The wearing part of a power-off brake turns with a motor shaft and is clamped between two steel faces.

- Clamping: 80 N from springs. At least 0.9 N m of braking torque is wanted from both faces together.
- Front face: a flat steel armature, 21 mm bore, 53 mm outside.
- Rear face: a fixed steel plate, 35 mm bore, 54 mm outside.
- With the brake released the steel faces stand 2.2 mm apart, and 0.2 mm of that must be free.
- Drive: a steel hub, 22 mm across, with six blades at 60°. Each is 3.9 mm wide and 1.21 mm thick, with 0.5 mm rounded tips at 16.6 mm radius. The ring must slide along them.
- Fixed posts stand round it, their inner sides at 22.25 mm radius.
- Stops from 4,140 rpm are rare; mostly it holds a standing load.
- Dry air, -10 to 45 °C outside the joint.
- Yearly need: 1,000.

Torque comes from friction and radius, so the ring goes out to 43 mm, 0.75 mm inside the posts. With a bakelite-bonded compound of 0.35 on steel, the rear face works at a mean radius of 19.5 mm and the front at 17.75 mm: 80 × 0.35 × 37.25 = 1,040 N mm.

Pressure on the smaller, rear face is 80 N over about 480 mm², or 0.17 MPa, which is low for a lining.

Six slots, 4.1 mm wide, open to the 28 mm bore. They reach 17.8 mm radius, so the blade tips never touch bottom, and 3.7 mm of solid rim remains outside them. Up to its rounded tip, each blade bears on about 2.2 × 1.21 mm of slot wall. At 1,040 / (6 × 15) = 11.6 N that is 4.4 MPa. The slots' inner corners are rounded, because the compound is brittle.

The ring is hot-pressed to its outline and then faced on both sides to 2 mm, since its thickness sets the free gap.

The model, in OpenSCAD:

```openscad
// Friction ring.

$fn = 96;

friction_d = 43;
friction_bore_d = 28;
friction_t = 2;
friction_slot_w = 4.1;
friction_slot_r = 17.8;
blades = 6;

module rounded_slot(length, width, r) {
    offset(r = r)
        offset(delta = -r)
            translate([0, -width / 2])
                square([length, width]);
}

module friction_ring_outline() {
    difference() {
        circle(d = friction_d);
        circle(d = friction_bore_d);
        for (i = [0 : blades - 1])
            rotate(i * 360 / blades)
                rounded_slot(friction_slot_r, friction_slot_w, 1);
    }
}

linear_extrude(friction_t)
    friction_ring_outline();
```
